- Holds a roller and a side pad at the inner end of a telescopic boom section, inside the outer tube.
- Datum: rear face of the section's tail plate; heights from the outer tube's inner floor. The tube is 288 mm high inside.
- The tail plate spans heights of 14 to 282 mm.
- Roller: 90 mm, on a 30 mm stud, 59 mm behind the datum and 243 mm up. Its middle runs 18.5 mm outboard of this part's outer face. The stud wants a 35 mm seat; a welded ring may supply part of it.
- Side pad: two M10 bolts 44 mm apart, centred 59 mm behind the datum, 31 mm up.
- 194 mm free behind the datum.
- Loads: 12 kN down at the roller; 8 kN sideways at the pad.
- 120 a year.

The sideways push decides the thickness. It acts 59 mm behind the tail plate and bends the cheek across its flat. With 20 mm of S355, and only 100 mm of height helping, that is 8 kN x 59 mm / 6,667 mm³ = 71 MPa. The roller's load runs 28.5 mm beside the cheek's middle and mostly twists it: 3 x 12 kN x 28.5 mm / (252 mm x 20²) = 10 MPa. A full 35 mm plate would give the stud its seat, but adds weight at every other place; a 15 mm ring behind the hole does it.

The cheek is a flat laser-cut piece, welded to the tail plate by its front edge. It reaches from 6 to 280 mm, so it clears the tube's floor by 6 mm and its roof by 8 mm. It ends 114 mm behind the tail plate, which leaves 40 mm of steel beyond the stud hole. The hole is 30 mm for the stud, which needs an H7 seat. A laser doesn't hold that in 20 mm plate, so hole and ring are cut at 28 mm and bored to 30 H7 together, once the ring is welded on. The pad's two holes are 11 mm.

CAD program (build123d, mm):

```python
"""Small tail cheek. x runs to the rear: the tail plate's rear face lies at x = 16, the outer tube's inner floor at z = 1091."""

from build123d import *

M4 = 4
M5 = 5
M6 = 6
M8 = 8
M10 = 10
M12 = 12
M16 = 16
M30 = 30
CLEAR = {M4: 4.5, M5: 5.5, M6: 6.6, M8: 9, M10: 11, M12: 13.5, M16: 17.5}
LARGE_H = 300
LARGE_WALL = 6
LARGE_Z = 1235
LARGE_LOW = LARGE_Z - LARGE_H / 2
LARGE_HIGH = LARGE_Z + LARGE_H / 2
ROLLER_D = 90
SMALL_ROLLER_Z = LARGE_HIGH - LARGE_WALL - ROLLER_D / 2
PAD, PAD_SCREWS, PAD_PLAY = (80, 60, 49), 44, 1
CHAIN_LOW = 1355
CHEEK_T = 20
TAIL_ROLLER_X = 75
SMALL_TAIL_T = 16


def outline(*corners, mode=Mode.ADD):
    """Adds a closed outline to the sketch; a corner (u, v, radius) is rounded."""
    face = Face(Wire.make_polygon([corner[:2] for corner in corners]))
    for u, v, *radius in corners:
        if radius:
            face = face.fillet_2d(radius[0], [face.vertices().sort_by_distance((u, v, 0))[0]])
    add(face, mode=mode)


def holes(diameter, *spots):
    with Locations(*spots):
        Circle(diameter / 2, mode=Mode.SUBTRACT)


SMALL_PAD_Z = LARGE_LOW + LARGE_WALL + PAD_PLAY + PAD[1] / 2
PAD_HOLES = [(-PAD_SCREWS / 2, 0), (PAD_SCREWS / 2, 0)]

with BuildPart() as part:
    with BuildSketch(Plane.XZ):
        low, high = SMALL_PAD_Z - PAD[1] / 2 + 5, CHAIN_LOW + 16
        outline((SMALL_TAIL_T, low + 16), (30, low), (130, low, 10), (130, high, 20), (SMALL_TAIL_T, high - 6))
        holes(M30, (TAIL_ROLLER_X, SMALL_ROLLER_Z))
        holes(CLEAR[M10], *[(TAIL_ROLLER_X + x, SMALL_PAD_Z) for x, _ in PAD_HOLES])
    extrude(amount=CHEEK_T / 2, both=True)

result = part.part
```
